Inside each end of a rail truck, two cam followers pinch the rail's head and steer the machine, and this part carries both of them. The head is 50 mm wide, the rollers are 32 mm across and 14 mm wide and hang on 12 mm studs threaded from 13 to 26 mm above their shoulder, and the inner one sits in an eccentric bush of 18 mm with a throw of 1 mm. The truck's steel side walls stand 60 mm outside and 114 mm inside the rail's centre line, the part must stay above the rail's top, and a jammed machine puts about 7 kN sideways on one roller; the yearly need is 240.

A flat bridge between the two side walls is the shortest path for the load, so this is a plate 174 mm long and 60 mm wide, laser-cut from S235 and welded in. It sits 3 mm above the rail, which puts the rollers against the side of the head.

The roller's force acts about 17.5 mm below the middle of the plate, so 7 kN bends it with some 122 N m. Across the 18 mm hole, 42 mm of width remains, and at 15 mm thick the stress is about 78 MPa. That thickness also suits the stud, whose thread starts at 13 mm.

Both holes lie 41 mm from the rail's centre line, half the head plus half a roller. The bush's hole is shifted 1 mm along the rail, so that the stud starts mid-adjustment. The laser leaves them out, because welding would pull them out of place and a reamer only follows the hole it finds. They are drilled through a jig and reamed after welding, from the truck's open underside.

The model, in build123d:

```python
"""Roller plate. x runs along the rail, y inward from its centre line, and z up from the floor; the rail's top is at z = 125."""

from functools import cache
from build123d import *

HERE = Location()
CUT = Mode.SUBTRACT


def pm(half, centre=0):
    return (centre - half, centre + half)


RAIL_HEAD = 25
WALL = 8
TRUCK_YS = (-68, 122)
INSIDE_YS = (TRUCK_YS[0] + WALL, TRUCK_YS[1] - WALL)
ROLLER_D = 32
ROLLER_STUD = 12
ROLLER_Y, ROLLER_PLATE_ZS = RAIL_HEAD + ROLLER_D / 2, (128, 143)
BUSH_D = 18
BUSH_THROW = 1


def block(xs, ys, zs, mode=Mode.ADD):
    with Locations((sum(xs) / 2, sum(ys) / 2, sum(zs) / 2)):
        Box(abs(xs[1] - xs[0]), abs(ys[1] - ys[0]), abs(zs[1] - zs[0]), mode=mode)


def rod(d, zs, places=(HERE,), mode=Mode.ADD):
    with Locations(*(place * Pos(0, 0, sum(zs) / 2) for place in places)):
        Cylinder(d / 2, abs(zs[1] - zs[0]), mode=mode)


@cache
def make_roller_plate():
    with BuildPart() as plate:
        block(pm(30), INSIDE_YS, ROLLER_PLATE_ZS)
        rod(ROLLER_STUD, ROLLER_PLATE_ZS, [Pos(0, -ROLLER_Y)], CUT)
        rod(BUSH_D, ROLLER_PLATE_ZS, [Pos(-BUSH_THROW, ROLLER_Y)], CUT)
    return plate.part


result = make_roller_plate()
```
